A robot's tray is a thin formed ABS skin that can't carry dishes by itself. This part backs its flat top from below. Datum: the middle of the robot, 300 mm ahead of its axle; sideways / forwards in mm.

- The skin's outside is 209 to each side, 186 forwards and 163 back at the middle. The front corners are cut at 45 degrees, where sideways plus forwards makes 276. The back edge is hollow.
- The part is bonded to the skin, so its upper face must stay flush.
- M4 rubber mounts below at ±165 / 65 and ±165 / -110.
- M4 posts for the bottom pan at ±125 / -105 and ±80 / 140.
- Push buttons with nuts pass at ±138 / 110.
- A small circuit board hangs on four 4.2 mm press-in posts at ±28.5 / ±13.5.
- Load 100 N anywhere.
- 100 a year.

The plate spreads plates and glasses onto four mounts, 330 mm apart. With 100 N in the middle it bends like a strip: 100 x 330 / 4 = 8,250 N mm. Through the middle pair of windows 189 mm of 3 mm sheet is left, with a section modulus of 283 mm³, so the stress is 29 MPa. A push on the front edge, 115 mm beyond the mounts, is harder on it. The button cut-outs leave necks of only 9 mm beside the outer windows, so the two 34 mm webs between the front windows carry nearly all of it. Their section modulus is 102 mm³, and their narrow part ends 149 mm behind the push: 100 x 149 / 102 = 146 MPa if they carry it alone. 6061-T6 yields at about 240 MPa, so it takes that in the middle. In line with one web, though, the push can fall nearly all on that one: up to 100 x 149 / 51 = 292 MPa. The necks and the bonded skin help, but by how much isn't known, so the plate as drawn isn't sure to bear 100 N anywhere. Its two outer front windows must be left out. Then 89 mm of sheet is left between the middle window and each button cut-out, with a section modulus of 133 mm³, and one side alone takes the push at 100 x 115 / 133 = 86 MPa, for 64 g more.

Three millimetres is also what the screws need: M4 countersinks of 9 mm are 2.25 mm deep, so all eight heads sit flush under the skin.

The outline keeps 14 mm inside the tray's, clear of its rounded rim. Six windows of 62 x 66 mm save about 190 g and leave 34 mm webs; the circuit board's posts stand on the middle one. At the buttons, 50 mm cut-outs give room for their nuts and break out through the corner edge. All of it is one laser cut plus countersinking.

The part in CadQuery (millimetres):

```python
"""Tray plate. The origin is above the robot's axle and y points backwards, so the brief's datum is y = -300; the underside is z = 0."""

import math
import cadquery as cq

TRAY_TOP = 840
TRAY_RIM = 790
TRAY_AT_RIM = (214, -499, 600, -130)  # half width, front y, x - y of the clipped corner, back y
TRAY_AT_TOP = (209, -486, 576, -137)
BUTTON_X, BUTTON_Y = 138, -410
BOARD_MARGIN = 4.5
SPLITTER = (66, 36)
TRAY_SPLITTER_AT = (0, -300)
CLINCH_STANDOFF = (4.2, 3, 8)
RAIL_X = 165
BOBBIN_YS = (-190, -365)
TRAY_PLATE_T = 3
BOBBINS = [(x, y) for x in (RAIL_X, -RAIL_X) for y in BOBBIN_YS]
PAN_POSTS = [(-125, -195), (125, -195), (-80, -440), (80, -440)]
CLEAR = {3: 3.4, 4: 4.5, 5: 5.5, 6: 6.6, 8: 9}  # ISO 273 clearance holes


def both_sides(half):
    """The whole of a row of points that is symmetric about x = 0."""
    return [(-x, y) for x, y in reversed(half) if x] + list(half)


def tray_slab(z, thickness, inset=0):
    """A slab on z = 0 with the tray's outline at that height."""
    share = max(z - TRAY_RIM, 0) / (TRAY_TOP - TRAY_RIM)
    half, front, corner, back = [a + (b - a) * share for a, b in zip(TRAY_AT_RIM, TRAY_AT_TOP)]
    half, front, corner, back = half - inset, front + inset, corner - inset * 2 ** 0.5, back - inset
    radius = 590 + inset  # the back edge is hollow, round the waist
    side = [(corner + front, front), (half, half - corner), (half, back + radius - math.sqrt(radius ** 2 - half ** 2))]
    return (
        cq.Workplane("XY")
        .polyline(both_sides(side))
        .threePointArc((0, back), (-half, side[-1][1]))
        .close()
        .extrude(thickness)
        .edges("|Z").filter(lambda e: e.Center().y < -300).fillet(40 - inset)
        .edges("|Z").edges(">Y").fillet(24 - inset)
    )


def grid(centre, x, y):
    return [(centre[0] + a * x, centre[1] + b * y) for a in (-1, 1) for b in (-1, 1)]


def board_corners(at, size):
    return grid(at, size[0] / 2 - BOARD_MARGIN, size[1] / 2 - BOARD_MARGIN)


windows = (
    cq.Workplane("XY", origin=(0, -300, 0))
    .rarray(96, 100, 3, 2)
    .rect(62, 66)
    .extrude(TRAY_PLATE_T)
    .edges("|Z").fillet(14)
)

plate = (
    tray_slab(TRAY_TOP, TRAY_PLATE_T, 14)
    .cut(windows)
    .faces(">Z").workplane(origin=(0, 0, TRAY_PLATE_T))
    .pushPoints([(-BUTTON_X, BUTTON_Y), (BUTTON_X, BUTTON_Y)])
    .hole(50)
    .pushPoints(BOBBINS + PAN_POSTS)
    .cskHole(CLEAR[4], 9, 90)
    .pushPoints(board_corners(TRAY_SPLITTER_AT, SPLITTER))
    .hole(CLINCH_STANDOFF[0])
)

result = plate
```
